Wanted, 500 a year: the screw of a small positioning stage, turning at 1,200 rpm, with 0.31 N m and 500 N of thrust either way at a stall. Measure from the shoulder that its bearings stand against. Toward the motor come two bearings of 5 mm bore, 8 mm wide together, a 3.5 mm sleeve and an M5 x 0.5 lock nut 2.7 mm high, tightened to 1 N m. A coupling of 4 mm bore grips from 15.3 to 22.8 mm, and the motor's shaft begins at 27 mm. On the other side two bronze nuts, with a right-hand trapezoidal thread of 6.35 mm and 2 mm lead, work between 7.5 and 55.5 mm. Nothing can support that end. The bearings' outer rings are held by a part with a 10.5 mm bore, through which the screw passes.

Between the collar and the motor nothing is thicker than the 5 mm journal, so the bearings, sleeve and lock nut go on from that side. The collar is 7 mm across, with two flats 6 mm apart to hold the screw while the lock nut is tightened.

The journal is ground to js5, with an undercut at the shoulder so that the inner ring seats fully. A 4.2 mm relief parts it from the M5 thread. At a stall that neck carries 500 / 13.9 mm² = 36 MPa, and 310 / 14.5 mm³ = 21 MPa of shear from the motor's torque, besides the nut's clamp. The 4 mm tail ends at 24 mm, 3 mm short of the motor's shaft.

The thread runs out 5.5 mm from the shoulder and ends at 56 mm, just past the nuts' last position. So short a bar needs no second bearing at 20 turns a second. It is turned from stainless steel, threaded against a centre in its free end, and finished dark grey.

The part in CadQuery (millimetres):

```python
"""Lead screw. Along z; origin at the shoulder that the bearings stand against. A groove crosses +x at every whole lead from there."""

import math
import cadquery as cq

LEAD_IN = 0.3  # chamfer of the tail's end
LEAD, THREAD_D, ROOT_D, FLANK = 2, 6.35, 4.85, 15
GROOVE_TIP = 0.8  # width of the groove at its root
SCREW_REACH = 56  # from the bearing shoulder to the free end
COLLAR_D, COLLAR_L, COLLAR_AF, RUNOUT_L = 7, 2, 6, 3.5  # its flats hold the screw while the lock nut is tightened
BEARING_D = 5
JOURNAL_L, RELIEF_D, RELIEF_L, LOCK_END = 10.3, 4.2, 0.9, 15
UNDERCUT_D = 4.8  # at the shoulder of the ground journal
TAIL_D, TAIL_END, CENTRE_D = 4, 24, 2.5


def turned(outline):
    """A solid of revolution about z, from its outline as (diameter, z)."""
    points = [(d / 2, z) for d, z in outline]
    return cq.Workplane("XZ").polyline(points).close().revolve(360, (0, 0, 0), (0, 1, 0))


def fine_helix(pitch, height, radius, factor=1000):
    """A helix drawn large and scaled down, so that its curve is finer than makeHelix's fixed tolerance."""
    return cq.Wire.makeHelix(pitch * factor, height * factor, radius * factor).scale(1 / factor)


def thread_turn(d_tip, d_open, tip):
    """One turn of a trapezoidal groove that is tip wide at d_tip and opens toward d_open; it starts on +x at z = 0."""
    wide = tip / 2 + abs(d_open - d_tip) / 2 * math.tan(math.radians(FLANK))
    corners = [(d_tip / 2, 0, -tip / 2), (d_open / 2, 0, -wide), (d_open / 2, 0, wide), (d_tip / 2, 0, tip / 2)]
    profile = cq.Wire.makePolygon([cq.Vector(*p) for p in corners], close=True)
    return cq.Solid.sweep(profile, [], fine_helix(LEAD, LEAD, d_tip / 2), makeSolid=True, isFrenet=True)


SCREW_OUTLINE = [  # (diameter, z), from the free end to the coupling
    (ROOT_D - 0.2, -SCREW_REACH), (THREAD_D, (THREAD_D - ROOT_D + 0.2) / 2 - SCREW_REACH), (THREAD_D, -COLLAR_L - RUNOUT_L),
    (ROOT_D - 0.1, -COLLAR_L - RUNOUT_L), (ROOT_D - 0.1, -COLLAR_L), (COLLAR_D, -COLLAR_L), (COLLAR_D, 0),
    (UNDERCUT_D, 0), (UNDERCUT_D, RELIEF_L), (BEARING_D, RELIEF_L),
    (BEARING_D, JOURNAL_L), (RELIEF_D, JOURNAL_L), (RELIEF_D, JOURNAL_L + RELIEF_L), (BEARING_D, JOURNAL_L + RELIEF_L),
    (BEARING_D, LOCK_END - (BEARING_D - TAIL_D) / 2), (TAIL_D, LOCK_END), (TAIL_D, TAIL_END - LEAD_IN), (TAIL_D - 2 * LEAD_IN, TAIL_END)]
CENTRE_DEPTH = CENTRE_D / 2 / math.tan(math.radians(30))

screw = turned([(0, CENTRE_DEPTH - SCREW_REACH), (CENTRE_D, -SCREW_REACH), *SCREW_OUTLINE, (0, TAIL_END)])

groove = thread_turn(ROOT_D, THREAD_D + 0.2, GROOVE_TIP)
for z in range(-SCREW_REACH - LEAD, -COLLAR_L - LEAD, LEAD):
    screw = screw.cut(cq.Workplane(obj=groove.moved(cq.Location((0, 0, z)))))

flats = (
    cq.Workplane("XY")
    .rarray(1, COLLAR_AF + COLLAR_D, 1, 2)
    .rect(COLLAR_D, COLLAR_D)
    .extrude(-COLLAR_L)
)

result = screw.cut(flats)
```
